Please design the servo arm for a drone payload dropper. It swings through 90° and works a link that slides a release pin.

Heights are along the servo shaft, from one common datum. The shaft has a standard 25-tooth spline, 5.9 mm over the teeth and 5.4 mm at the root, from height 6.2 to 10. A 0.6 mm × 45° chamfer at the top narrows the teeth from 5.9 mm at height 9.4 to 4.7 mm at 10. Its end is threaded for an M3 × 6 button screw with a 5.7 mm head. The servo's cover comes up to height 6.3 around the shaft.

The link's pivot is 18.2 mm from the shaft. A bush there must be clamped against the arm at height 9.15, from the servo side, by an M2 × 5 screw. The bush takes up 2.6 mm of the screw's length.

Servo stall torque is 2.55 N m. Keep within 25 mm of the shaft's axis and below height 15. Dry outdoor use, −10 to 50 °C; quantity 1,500 a year.

The spline and the two heights fix most of this arm. I mill it from 6061-T6 bar in two set-ups, broach the socket and anodise it.

The hub is 10.2 mm across and starts at height 6.5, which leaves 0.2 mm over the servo's cover. The splined socket has 0.015 mm of play per side and stops at height 9.7. A plain 5.4 mm bore goes on to 10, which gives the blind broach room for chips. Above it, 1.25 mm of floor takes the clamp of the M3 screw, whose head sits in a shallow 6 mm recess.

The arm starts at height 9.15 to meet the bush and is 2.55 mm thick. The M2 screw has 2.4 mm left for its thread, so it uses nearly the whole thickness without standing out. The arm narrows toward its end, where the load's moment is small, and blends into the hub with 1.6 mm radii. It also has a short slot and a second tapped hole at 21.2 mm.

The part in build123d (millimetres):

```python
"""Horn."""

from math import acos, cos, degrees, hypot, radians, sin
from build123d import *

EDGE = 0.2
LEAD_IN = 0.3
PIN_Y = 8
FORK_OFF = 0.3
PIVOT = 2
BUSH_L = 1.7
HUB_D, HUB_Y, HUB_TOP, ARM_TOP = 10.2, 6.5, 12, 11.7
HORN_HOLES, ARM_ROOT, ARM_TIP, ARM_BLEND = (18.2, 21.2), 3.45, 2.6, 1.6
HORN_SLOT_X, HORN_SLOT = 10.7, (5, 2.6, 1.1)
HORN_SEAT = 11.25
HORN_BORE = 6
HORN_CLEAR = 3.2
SPLINE_PLAY, CHIP_ROOM = 0.015, 0.3  # CHIP_ROOM: under a blind broach
LINK_Y = PIN_Y + FORK_OFF
ARM_Y = LINK_Y + BUSH_L / 2
SPLINE_TEETH = 25
SPLINE_D = 5.9
SPLINE_ROOT = 5.4
SPLINE_Z = (6.2, 10)
SPLINE_TOP = SPLINE_Z[1]
UP = (Align.CENTER, Align.CENTER, Align.MIN)


def level(z):
    return Plane.XY.offset(z)


def polar(r, angle):
    return r * cos(radians(angle)), r * sin(radians(angle))


def corners(sketch, *points):
    return [min(sketch.vertices(), key=lambda v: hypot(v.X - x, v.Y - y)) for x, y in points]


def turned(points):
    """A half section of (radius, z) points, to be revolved about Z."""
    with BuildSketch(Plane.XZ) as section:
        Polygon(*points, align=None)
    return section.sketch


def tapered(r0, r1, length):
    """Two circles on X and the tangents between them."""
    lean = degrees(acos((r0 - r1) / length))
    (x0, y0), (x1, y1) = polar(r0, lean), polar(r1, lean)
    with BuildSketch() as bar:
        with BuildLine():
            ThreePointArc((x0, y0), (-r0, 0), (x0, -y0))
            Line((x0, -y0), (length + x1, -y1))
            ThreePointArc((length + x1, -y1), (length + r1, 0), (length + x1, y1))
            Line((length + x1, y1), (x0, y0))
        make_face()
    return bar.sketch


def horn_outline():
    with BuildSketch() as horn:
        add(tapered(ARM_ROOT, ARM_TIP, HORN_HOLES[1]))
        Circle(HUB_D / 2)
        fillet(corners(horn, (ARM_ROOT, ARM_ROOT), (ARM_ROOT, -ARM_ROOT)), ARM_BLEND)
    return horn.sketch


def horn_slot():
    with BuildSketch() as slot:
        with Locations((HORN_SLOT_X, 0)):
            RectangleRounded(*HORN_SLOT)
    return slot.sketch


def spline(play=0.0):
    """The corners of the 25T spline; with play, of the horn's socket."""
    pitch, crest, root = 360 / SPLINE_TEETH, SPLINE_D / 2 + play, SPLINE_ROOT / 2 + play
    return [polar(r, (k + part) * pitch) for k in range(SPLINE_TEETH) for r, part in ((crest, -0.075), (crest, 0.075), (root, 0.425), (root, 0.575))]


hub = HUB_D / 2
with BuildPart() as horn:
    extrude(level(ARM_Y) * horn_outline(), ARM_TOP - ARM_Y)
    extrude(level(ARM_Y) * horn_slot(), ARM_TOP - ARM_Y, mode=Mode.SUBTRACT)
    chamfer(horn.faces().sort_by(Axis.Z)[-1].edges(), EDGE)
    revolve(turned([(0, HUB_Y), (hub - EDGE, HUB_Y), (hub, HUB_Y + EDGE), (hub, HUB_TOP - EDGE), (hub - EDGE, HUB_TOP), (0, HUB_TOP)]), Axis.Z)
    with Locations((0, 0, HUB_TOP)):
        CounterBoreHole(HORN_CLEAR / 2, HORN_BORE / 2, HUB_TOP - HORN_SEAT)
    with BuildSketch(level(HUB_Y)):
        Polygon(*spline(SPLINE_PLAY), align=None)
    extrude(amount=SPLINE_TOP - CHIP_ROOM - HUB_Y, mode=Mode.SUBTRACT)
    with Locations((0, 0, HUB_Y)):
        Cylinder(SPLINE_ROOT / 2, SPLINE_TOP - HUB_Y, align=UP, mode=Mode.SUBTRACT)
        Cone(SPLINE_D / 2 + EDGE, SPLINE_D / 2 - LEAD_IN, EDGE + LEAD_IN, align=UP, mode=Mode.SUBTRACT)
    with Locations(*[(x, 0, ARM_TOP) for x in HORN_HOLES]):
        CounterSinkHole(PIVOT / 2, PIVOT / 2 + EDGE, counter_sink_angle=90)

result = horn.part
```
